A robot's thin, formed chest shell must be fixed to the frame without a screw showing in front. This part sits inside the shell and reaches back to a flat carrier sheet. Depth is measured forward from that sheet's front face; x = 0 is the middle.

- The shell's inside, at this height: 121 mm forward at x = 0, about 110 at x = ±85 and 105 at ±93. It is smooth ABS and nearly upright.
- The sheet has holes for M4 screws at x = ±85, both at the same height. The screws come from behind and stand about 5 mm out of its front face.
- The spine fills x ±40 up to 40 mm forward.
- The shell may be pushed with 120 N, and comes off for repairs.
- Indoors; one a robot, 100 robots a year.

No screw may show, so the part is bonded to the shell and screwed from behind. Its front has to match a double-curved surface. A sintered PA12 piece gets that shape for nothing, and leaves 0.1 mm for the glue.

Two round bosses of 13 mm run forward from the carrier sheet at x = ±85, far outside the spine. A push on the shell goes down them as pressure: 60 N each if it comes in the middle, and up to 120 N if it lands on one, which is about 1 MPa. Their ends take M4 inserts, in holes 9 mm deep, so the screws can be undone many times.

In front, a web 14 mm high joins the bosses along the shell and gives the glue its area. Its middle is cut back until it is 5 to 7 mm deep, with corners of radius 20 where it runs into the ends. That keeps the two bosses at their distance while the shell is off, and adds little weight. A push in the middle also bends the web: 120 N x 170 mm / 4 = 5.1 N m. Together with the strip of 2.5 mm shell glued to it, it is 14 mm high and 9.5 mm deep there, and sees 24 MPa; PA12 bears about 45.

CAD program (build123d, mm):

```python
"""Front lower rib. Bonded in a torso shell.

Forward is -y, and the carrier sheet's front face lies at y = 20. z is the height above the floor; the screws are at z = 1050.
"""

from functools import cache
from math import cos, hypot, pi, radians, sin, tan
from build123d import *

WALL = 2.5
BOND = 0.1  # glue line
SPINE = (80, 40)
TORSO = ((950, 78, 64, 62, 3), (968, 104, 88, 85, 3.2), (981, 116, 98, 90, 3.4), (1002, 122, 102, 92, 3.5), (1100, 127, 105, 94, 3.5),
         (1200, 136, 105, 94, 3.4), (1236, 147, 105, 94, 3.2), (1262, 162, 105, 94, 3), (1290, 175, 105, 94, 2.9), (1324, 182, 104, 93, 2.9),
         (1358, 176, 98, 87, 2.9), (1378, 168, 79, 72, 2.8), (1389, 158, 55, 52, 2.7), (1396, 134, 26, 26, 2.5))
TORSO_DRAFT = 3  # toward the seam
SURROUND, SURROUND_Y = ((0, 1227), (109, 1227, 24), (143, 1350, 100), (143, 1420)), -91
TRAY = (103, 995, 1250, 4)
RIB_Z = (1050, 1170)
RIB_X = 85
METRIC = {2: (0.4, 2.4, 3.8, 1.5), 2.5: (0.45, 2.9, 4.5, 2), 3: (0.5, 3.4, 5.5, 2.5), 4: (0.7, 4.5, 7, 3), 5: (0.8, 5.5, 8.5, 4), 6: (1, 6.6, 10, 5), 8: (1.25, 9, 13, 6)}
CUT, KEEP = Mode.SUBTRACT, Mode.INTERSECT
BACK = (0, 1, 0)
FRONT = (0, -1, 0)
FROM_BASE = (Align.CENTER, Align.CENTER, Align.MIN)
FAR = 2000


def corners(u, v, about=(0, 0)):
    return [(about[0] + a, about[1] + b) for a, b in ((u, v), (-u, v), (-u, -v), (u, -v))]


def on_y(y, points):
    return [(x, y, z) for x, z in points]


def upward(edges):
    face = Face(Wire(edges))
    return face if face.normal_at().Z > 0 else -face


def outline(points):
    """A sketch through (u, v) corners. A third number rounds the corner, or chamfers it if negative."""
    spots, turns, edges = [Vector(p[0], p[1]) for p in points], [], []
    for k, p in enumerate(points):
        here, size = spots[k], p[2] if len(p) > 2 else 0
        back, on = (spots[k - 1] - here).normalized(), (spots[(k + 1) % len(spots)] - here).normalized()
        half = radians(back.get_angle(on)) / 2
        reach = size / tan(half) if size > 0 else -size
        crown = here + (back + on).normalized() * (size / sin(half) - size) if size > 0 else None
        turns.append((here + back * reach, crown, here + on * reach))
    for k, (first, crown, last) in enumerate(turns):
        if (first - turns[k - 1][2]).length > 1e-6:
            edges.append(Edge.make_line(turns[k - 1][2], first))
        if first != last:
            edges.append(Edge.make_line(first, last) if crown is None else Edge.make_three_point_arc(first, crown, last))
    return upward(edges)


def both_sides(points):
    """The corners of an outline that is symmetric about u = 0, from one half."""
    whole = [*points, *((-p[0], *p[1:]) for p in reversed(points) if p[0])]
    return [p for k, p in enumerate(whole) if p[0] or whole[k - 1][1] != p[1]]


def oblong(length, width, corner=None, at=(0, 0)):
    """A rectangle with round corners; a slot if no corner is given."""
    return outline([(*p, min(length, width) / 2 if corner is None else corner) for p in corners(length / 2, width / 2, at)])


def prism(sketch, axis, a, b):
    """A sketch in (x, y), (y, z) or (x, z), pulled from a to b along the third axis."""
    plane = {"z": Plane.XY.offset(a), "x": Plane.YZ.offset(a), "y": Plane.XZ.offset(-a)}[axis]
    return Solid.extrude(plane * (sketch if isinstance(sketch, Face) else outline(sketch)), Vector(*((b - a) * (axis == k) for k in "xyz")))


def block(x0, x1, y0, y1, z0, z1):
    return Solid.make_box(abs(x1 - x0), abs(y1 - y0), abs(z1 - z0), Plane((min(x0, x1), min(y0, y1), min(z0, z1))))


def rod(d, a, b):
    way = Vector(b) - Vector(a)
    return Solid.make_cylinder(d / 2, way.length, Plane(a, z_dir=way))


def facing(point, way):
    return Location(Plane(point, z_dir=way))


def drill(d, depth, way, points):
    with Locations(*(facing(p, way) for p in points)):
        Cylinder(d / 2, depth, align=FROM_BASE, mode=CUT)


def clear(screw, depth, way, points, sunk=0):
    """Clearance holes, with counterbores for the heads if sunk."""
    drill(METRIC[screw][1], depth, way, points)
    if sunk:
        drill(METRIC[screw][2] + 0.5, sunk, way, points)


def eased(rows, count):
    """Rows at even steps, on curves that pass through the given rows and never overshoot them."""
    steps = [hypot(b[0] - a[0], max(abs(v - u) for u, v in zip(a[1:4], b[1:4]))) for a, b in zip(rows, rows[1:])]
    rates = [[(v - u) / h for u, v in zip(a, b)] for a, b, h in zip(rows, rows[1:], steps)]
    slopes = [rates[0], *([2 * p * q / (p + q) if p * q > 0 else 0 for p, q in zip(a, b)] for a, b in zip(rates, rates[1:])), rates[-1]]
    out = []
    for i in range(count):
        s, k = i * sum(steps) / (count - 1), 0
        while k < len(steps) - 1 and s > steps[k]:
            s, k = s - steps[k], k + 1
        t, h = s / steps[k], steps[k]
        out.append([(1 + 2 * t) * (1 - t) ** 2 * a + t * (1 - t) ** 2 * h * p + t * t * (3 - 2 * t) * b + t * t * (t - 1) * h * q
                    for a, b, p, q in zip(rows[k], rows[k + 1], slopes[k], slopes[k + 1])])
    return out


def oval(z, half, front, back, full, count, start):
    """Points round a section at height z. full: 2 is an ellipse, 10 nearly square."""
    points = []
    for k in range(count):
        angle = 2 * pi * (k + 0.5) / count + radians(start)
        angle += 0.1 * (1 - 2 / full) * sin(4 * angle)
        r = (abs(cos(angle)) ** full + abs(sin(angle)) ** full) ** (-1 / full)
        points.append(Vector(half * r * cos(angle), (front + back) / 2 + (back - front) / 2 * r * sin(angle), z))
    return points


@cache
def skin(rows, wall=0.0, count=12, around=16, draft=0.0, start=90):
    """A smooth body lofted through rows; with wall, the room inside it. draft narrows it toward -y, or toward +y if negative."""
    grid, wires = [oval(*row, around, start) for row in eased(rows, count)], []
    for i, section in enumerate(grid):
        above, below = grid[min(i + 1, count - 1)], grid[max(i - 1, 0)]
        points = [p - (section[(k + 1) % around] - section[k - 1]).cross(above[k] - below[k]).normalized() * wall for k, p in enumerate(section)]
        if i in (0, count - 1):
            level = sum(p.Z for p in points) / around
            points = [Vector(p.X, p.Y, level) for p in points]
        lean, half = tan(radians(draft)), max(p.X for p in section)
        points = [Vector(p.X * (1 + lean * p.Y / half), p.Y, p.Z + lean * p.Y * (i / (count - 1)) ** 8) for p in points]
        wires.append(Wire([Edge.make_spline(points, periodic=True, parameters=list(range(around + 1)))]))
    return Solid.make_loft(wires)


def rib_screws(z):
    return [(-RIB_X, z), (RIB_X, z)]


@cache
def torso_body(side, wall):
    """The whole oval of which the front (side -1) or the back shell is one half; with wall, its inside."""
    rows = tuple((z, half, -depth, depth, full) for z, half, front, back, full in TORSO for depth in [front if side < 0 else back])
    with BuildPart() as body:
        add(skin(rows, wall, 34, 24, -side * TORSO_DRAFT, -90 * side))
        if side < 0:  # the sunk flat that the screen lies in
            loft([Plane.XZ.offset(-SURROUND_Y - wall + rise) * surround_outline(2 + 0.41 * wall + rise) for rise in (0, 18)], ruled=True, mode=CUT)
    return body.part


def surround_outline(grow):
    (_, low), (x1, _, r1), (x2, z2, r2), (_, top) = SURROUND
    return outline(both_sides([(0, low - grow), (x1 + 0.77 * grow, low - grow, r1 + grow), (x2 + grow, z2 - 0.13 * grow, r2 + grow), (x2 + grow, top), (0, top)]))


side = -1
z = RIB_Z[0]

tray = SPINE[1] / 2 + (TRAY[3] if side > 0 else 0)
with BuildPart() as rib:
    add(block(-RIB_X - 8, RIB_X + 8, side * 66, side * 120, z - 7, z + 7))
    add([rod(13, (x, tray, z), (x, side * 70, z)) for x, _ in rib_screws(z)])
    add(Pos(0, -side * BOND) * torso_body(side, WALL), mode=KEEP)
    add(prism(oblong(2 * RIB_X - 24, 60, 20, (0, side * (54 if side > 0 else 64))), "z", z - 8, z + 8), mode=CUT)
    if side < 0:
        drill(5, 9, FRONT, on_y(tray, rib_screws(z)))
    else:
        clear(4, 7, BACK, on_y(tray, rib_screws(z)))
        drill(8, FAR, BACK, on_y(tray + 7, rib_screws(z)))

result = rib.part
```
